- Closes a machine base from below and carries its electrics, about 1.8 kg.
- Datum: centre line, sides' front ends, underside; x right, y rearward.
- Sides: inner faces at x ±144, rebates 1.52 mm deep from there out to x ±164; M4 threads at x ±151, y 12, 140, 270, 391. Feet: M5 at x ±151, y 40 and 370, 91 N each.
- Free length: y −32 to 400. Ahead of the sides, the base's end caps stand at x ±171.5.
- Power supply, threaded M4 underneath: 50 × 150 about (80, 210).
- M3 fixings from above: controller 156 × 56 about (−52, 40); drivers 89 apart in y about x −112, y 132, 232, 332; filter 44 apart in y about (90, 358).
- Circuit board 12 mm up: x −65 and 5, y 93, 178, 263.
- Earth point: (5, 380).
- Drain pipes, 13.2 mm: (±66, 329).
- Mains terminals cross the front edge at x 93 to 108, 10.2 mm up.
- Air inlet for a fan of 57 mm bore and 31 mm hub.
- 300 a year.

Many holes and a flat floor suit laser-cut sheet. I choose 1.52 mm steel because it fills the sides' rebates flush and takes pressed-in fasteners; zinc plating protects it and still conducts the earth.

Twelve clinch nuts, six standoffs and an earth stud are pressed in, so everything but the supply is fixed from above on the bench. The supply's own threads face down, so its four screws come from below.

The long edges are screwed to the sides. The two ends are free, so each is bent up 10 mm to stiffen it. At the front, that flange would pass only about 0.2 mm under the mains terminals, so it stops at x 80.5 and the edge beyond stays flat.

Ahead of the sides, a floor only as wide as in the rebates would end at x ±163.5, 8 mm short of the end caps, and its foremost 4 mm at x ±143. This would leave an opening of 8 × 32 mm at each front corner, and a gap of 4.5 × 20.5 mm beside it. So I widen the floor to x ±171 there, from y −31.5 to −0.5, which leaves 0.5 mm to the end caps and to the sides. A slot 2 mm wide and 4 mm deep at each end of the front flange lets it be bent beside the flat edge.

Eleven slots of 50 × 4 mm give about 2,160 mm² of inlet, more than the fan's annulus of 1,800 mm². The drain holes are 16 mm, which leaves 1.4 mm round each pipe.

CAD program (CadQuery, mm):

```python
"""Floor tray."""

import cadquery as cq

SHEET = 1.52
CLEARANCE = {3: 3.4, 4: 4.5, 5: 5.5, 6: 6.6}
CLINCH_HOLE = 4.2
BASE_HALF = 171.5
BASE_L = 400
NOSE_D = 60
SIDE_W = 27.5
SIDE_REBATE = 7.5
DRAIN_X = 66
DRAIN_Y = 389
DRAIN_HOLE = 16
LIP_RELIEF = 2
INNER_HALF = BASE_HALF - SIDE_W
FRONT_Y, FRONT_LIP = 10, 18
ROCKER_X = 105.5
FOOT_X = 151
FOOT_Y = (100, 430)
TRAY_FLANGE, TRAY_FLANGE_END, TRAY_SCREW_Y = 10, ROCKER_X - 25, (72, 200, 330, 451)  # the front flange ends short of the mains terminals
VENT_AT, VENT_SLOT, VENT_PITCH, VENTS = (88, 100), (50, 4), 8, 11  # air inlet in the floor
SUPPLY_XY = (80, 270)
SUPPLY_HOLES = (150, 50)
FILTER_XY = (90, 418)
FILTER_PITCH = 44
DRIVER_X = -112
DRIVER_Y = (192, 292, 392)
DRIVER_PITCH = 89
CONTROLLER_XY = (-52, 100)
CONTROLLER_HOLES = (156, 56)
BOARD_XY = (-30, 238)
BOARD_POSTS = [(x, y) for x in (-35, 35) for y in (-85, 0, 85)]
TRAY_EARTH_XY = (5, 440)
BOTH = (1, -1)


def corners(x, y, dx, dy):
    return [(x + i * dx / 2, y + j * dy / 2) for i in BOTH for j in BOTH]


DRAIN_AT = [(s * DRAIN_X, DRAIN_Y) for s in BOTH]
TRAY_SCREWS = [(s * FOOT_X, y) for s in BOTH for y in TRAY_SCREW_Y]
FOOT_SCREWS = [(s * FOOT_X, y) for s in BOTH for y in FOOT_Y]
SUPPLY_SCREWS = corners(*SUPPLY_XY, SUPPLY_HOLES[1], SUPPLY_HOLES[0])  # the supply lies along y
UNIT_SCREWS = ([(FILTER_XY[0], FILTER_XY[1] + s * FILTER_PITCH / 2) for s in BOTH]
               + [(DRIVER_X, y + s * DRIVER_PITCH / 2) for y in DRIVER_Y for s in BOTH]
               + corners(*CONTROLLER_XY, *CONTROLLER_HOLES))
STANDOFF_AT = [(BOARD_XY[0] + x, BOARD_XY[1] + y) for x, y in BOARD_POSTS]
VENTS_AT = [(VENT_AT[0] + (i - (VENTS - 1) / 2) * VENT_PITCH, VENT_AT[1]) for i in range(VENTS)]


def block(x, y, z):
    """A box between two values on each axis; one number is a width about the middle."""
    spans = [v if isinstance(v, tuple) else (-v / 2, v / 2) for v in (x, y, z)]
    middle = tuple((a + b) / 2 for a, b in spans)
    return cq.Workplane("XY", origin=middle).box(*(abs(b - a) for a, b in spans))


front, rear = FRONT_Y + FRONT_LIP + 0.5 - NOSE_D, BASE_L - 0.5
width = 2 * (INNER_HALF - 1)

# the folded sheet, with a flange up at the front and the rear
inside = block(width, (front + SHEET, rear - SHEET), (SHEET, TRAY_FLANGE)).edges("|X and <Z").fillet(SHEET)
tray = block(width, (front, rear), (0, TRAY_FLANGE)).edges("|X and <Z").fillet(2 * SHEET).cut(inside)

tray = (
    tray
    .union(block(2 * (BASE_HALF - SIDE_REBATE) - 1, (front + 4, rear - 4), (0, SHEET)))
    .union(block(2 * BASE_HALF - 1, (front + 4, -0.5), (0, SHEET)))  # ahead of the sides it reaches out to the end caps
    .cut(block((TRAY_FLANGE_END, INNER_HALF), (front, front + 4), (0, TRAY_FLANGE)))
    .union(block((TRAY_FLANGE_END + LIP_RELIEF, BASE_HALF - 0.5), (front, front + 4), (0, SHEET)))  # flat edge, with a relief slot at each end of the flange
    .union(block((0.5 - BASE_HALF, 1 - INNER_HALF - LIP_RELIEF), (front, front + 4), (0, SHEET)))
)

# the openings are placed from the tip of the nose
tray = (
    tray.copyWorkplane(cq.Workplane("XY", origin=(0, -NOSE_D, 0)))
    .pushPoints(VENTS_AT).slot2D(*VENT_SLOT, 90).cutBlind(SHEET)
    .pushPoints(TRAY_SCREWS + SUPPLY_SCREWS).circle(CLEARANCE[4] / 2).cutBlind(SHEET)
    .pushPoints(FOOT_SCREWS).circle(CLEARANCE[5] / 2).cutBlind(SHEET)
    .pushPoints(UNIT_SCREWS + STANDOFF_AT).circle(CLINCH_HOLE / 2).cutBlind(SHEET)
    .pushPoints([TRAY_EARTH_XY]).circle(4 / 2).cutBlind(SHEET)
    .pushPoints(DRAIN_AT).circle(DRAIN_HOLE / 2).cutBlind(SHEET)
)

result = tray
```
